A solvent degasser draws vacuum on a plastic chamber with a coil of membrane tube inside. The chamber is open on one side, and you are asked to close it.

Everything is centred on the coil's axis. The open face is flat and extends at least 38 mm from the axis in every direction. The hollow is a ring, 56 mm outside and 16 inside; the core in the middle stands level with the face. An O-ring of 2 mm cord lies in a groove of 64 mm mean diameter, 1.55 deep. M4 threads, 12.5 deep, sit at the corners of a 60 mm square, for screws 16 mm long.

Outside is air; inside is close to full vacuum, with tetrahydrofuran vapour. The cover is opened only to change the coil.

Vacuum does most of the holding: 0.1 MPa on a 64 mm circle presses the cover on with about 320 N. The screws only squeeze the O-ring and keep things in place before pumping starts. What counts is a flat face and enough stiffness.

A 5 mm acetal plate gives both, and tetrahydrofuran vapour doesn't dissolve it. Held at the ring alone, it would bow in by about 0.2 mm in the middle. The chamber's core stands level with the face and stops it there.

The groove is in the chamber, so this piece needs no machining of its faces. It is cut by laser from sheet in one step: a square of 76 mm with 3 mm corners and four 4.5 mm holes on the 60 mm square. The holes are 42 mm from the axis, well outside the O-ring, so they need no sealing. The screws pass 5 mm of plate and reach 11 mm into their threads.

The part in CadQuery (millimetres):

```python
"""Chamber lid."""

import cadquery as cq

SIDES = (-1, 1)
CLEAR = {3: 3.4, 4: 4.5, 5: 5.5}
CHAMBER_HEIGHT = 76
CHAMBER_AT = 48
CHAMBER_LID = 5
CHAMBER_CORNER = 3
LID_SCREWS = [(CHAMBER_AT + a * 30, b * 30) for a in SIDES for b in SIDES]
width = CHAMBER_HEIGHT
height = CHAMBER_HEIGHT
thick = CHAMBER_LID
holes = [(x - CHAMBER_AT, y) for x, y in LID_SCREWS]
corner = CHAMBER_CORNER

result = (
    cq.Workplane("XY")
    .rect(width, height)
    .extrude(thick)
    .edges("|Z")
    .fillet(corner)
    .faces(">Z")
    .workplane(origin=(0, 0, thick))
    .pushPoints(holes)
    .hole(CLEAR[4])
)
```
